A mortar feed belt returns under its tray, dripping slurry over a winch and its motor. We want something beneath that lower run to catch it.

Measure from the tail roller's axis. The tray's steel cheeks stand 716 mm apart inside. The belt's underside is 27.4 mm below the axis; a fixed deck lies 36.8 mm below it. The cheeks have clearance holes for M4 × 12 screws, put in from outside, at 65 and 240 mm behind the axis and 19 mm below it. The belt's motor bracket begins 303 mm behind the axis, and must stay reachable. The tray's gas springs end on the cheeks' insides, 220 mm behind the axis and 51 mm below it. The belt's lower run goes on to the head roller's axis, 363 mm behind. The deck ends at 264 mm; lower down, the winch's gearbox and motor reach back to 335 mm.

The only load is slurry, a kilogram or so. The whole tray tips by 35° once per strip and gets rinsed with water every day. It has to come off downward for cleaning. 300 a year.

Between belt and deck there are only 9.4 mm, so the catcher must be a thin flat sheet. Stainless 304 at 1.52 mm stands daily rinsing without paint.

Its floor lies 3.1 mm under the belt and 4.8 mm over the deck. It runs from 3 mm ahead of the roller's axis to 255 mm behind, well short of the motor bracket. Both ends are open, so water runs out. The pan alone doesn't keep the winch clean: the last 108 mm of the run drip past it, and each tip sends what it has caught off its rear edge, over the gearbox and motor. So the deck's designer is asked for a fixed sloping sheet behind the deck, as wide as the deck's rear fold, 652 mm, from the foot of that fold, 60 mm below the axis, to a point 337 mm behind the axis and 105 mm below it, with sealed holes for the cables that cross it. Until that sheet is fitted, slurry still reaches the winch.

Two folded sides, 20 mm high, stand between the cheeks. The pan is 715.5 mm wide outside, +0/−0.5, because at the gap's full 716 mm the least error in folding would jam it. Screws come from outside, so the sides have 6 mm holes for M4 rivet nuts, set flush so that their heads don't use up that play. With the tray tipped up and four screws out, the pan's front edge drops and it slides out forward, over the gas springs' upper ends.

The wide floor is the weak point. Under its own weight it sags about 1.4 mm if the sides hold its edges stiffly, and 6.9 mm if they don't, when it would rest on the deck. That needs checking on the first one.

The part in CadQuery (millimetres):

```python
"""Under pan. X runs across the tray and Y to the rear. Z = 0 is the floor's underside; the tail roller's axis is at Y = -25, Z = 32. Of the heights 431 and 444 only the difference counts."""

import cadquery as cq

T15 = 1.52
RIVET_HOLE = {4: 6, 5: 7, 6: 9}
CHEEK_IN, PAN_PLAY = 358, 0.25  # play on each side: the pan is folded to 715.5 +0/-0.5 outside
UNDER_PAN, UNDER_PAN_Z, UNDER_PAN_SCREWS = (-28, 230), 431, [(40, 444), (215, 444)]


def make_under_pan():  # lies under the front part of the belt's lower run
    front, back = UNDER_PAN
    width, length = 2 * (CHEEK_IN - PAN_PLAY), back - front
    height = 2 * T15 + 17  # the bend's outer radius and the flange's flat length

    inside = (
        cq.Workplane("XY", origin=(0, front, T15))
        .box(width - 2 * T15, length, height - T15, centered=(True, False, False))
        .edges("|Y and <Z")
        .fillet(T15)
    )
    screw_holes = (
        cq.Workplane("YZ")
        .pushPoints([(y, z - UNDER_PAN_Z) for y, z in UNDER_PAN_SCREWS])
        .circle(RIVET_HOLE[4] / 2)
        .extrude(CHEEK_IN, both=True)
    )
    return (
        cq.Workplane("XY", origin=(0, front, 0))
        .box(width, length, height, centered=(True, False, False))
        .edges("|Y and <Z")
        .fillet(2 * T15)
        .cut(inside)
        .cut(screw_holes)
    )


result = make_under_pan()
```
